Each leg of a sewer robot has two parallel stainless arms that carry a drive unit. This part ties them together.

- The arms are 15 mm thick and 30 mm high, with 342 mm between their inner faces.
- Two ties per leg, 26 mm and 152 mm out from the inner pivot axis.
- A housing lid lies 18 mm below the line through the pivots. Bracket feet on it, under the ends of the outer tie, come up to 6.5 mm below that line.
- It keeps the arms parallel while their bores are finished and while the leg is carried.
- Crews will lift by it: drive unit and leg weigh about 28 kg, so take 300 N at mid-length, in any direction.
- Raw sewage, and hosing down afterwards.
- 40 a year.

A plain bar does this job, so I use 304 flat bar, 30 x 6 mm, sawn square to 342 mm and welded between the arms. It suits the stainless arms and needs no coating after welding.

The 30 mm width matches the arms' height. The same piece can therefore stand upright between them at the inner place and lie flat near their upper edge at the outer one. Upright there, it would reach 15 mm below the pivot line and run 8.5 mm into the bracket feet.

Lifting is worst across the thin way. With the ends reckoned as free, 300 N x 342 / 4 is 25.7 N m. The section modulus is 30 x 6² / 6 = 180 mm³, less 2 mm³ for the rounded edges, which gives 144 MPa, below the 205 MPa yield of 304. A 4 mm bar would reach 326 MPa on the same reckoning. There are no holes or bends: the length is the only size to hold, since it sets the distance between the arms. Sharp long edges could cut the hands that lift by it, so all four are rounded to 1 mm before the bar is welded in.

CAD program (CadQuery, mm):

```python
"""Leg rung."""

import cadquery as cq

SIDES = (-1, 1)  # right, left
LID_PITCH = 80
LEG_PLATE = 15
ARM_H = 30
HIP_T = 20
SHIM_T = 1
LEG_STEP = LEG_PLATE / 2 + SHIM_T + HIP_T / 2
BRACKETS_X = (-1.5 * LID_PITCH, 2.5 * LID_PITCH)  # rear, front
ARMS_X = [x + end * LEG_STEP for x, end in zip(BRACKETS_X, SIDES)]
RUNG_T = 6
RUNG_L = ARMS_X[1] - ARMS_X[0] - LEG_PLATE

result = (
    cq.Workplane("XY")
    .box(RUNG_T, ARM_H, RUNG_L)
    .edges("|Z")
    .fillet(1)  # crews lift by it
)
```
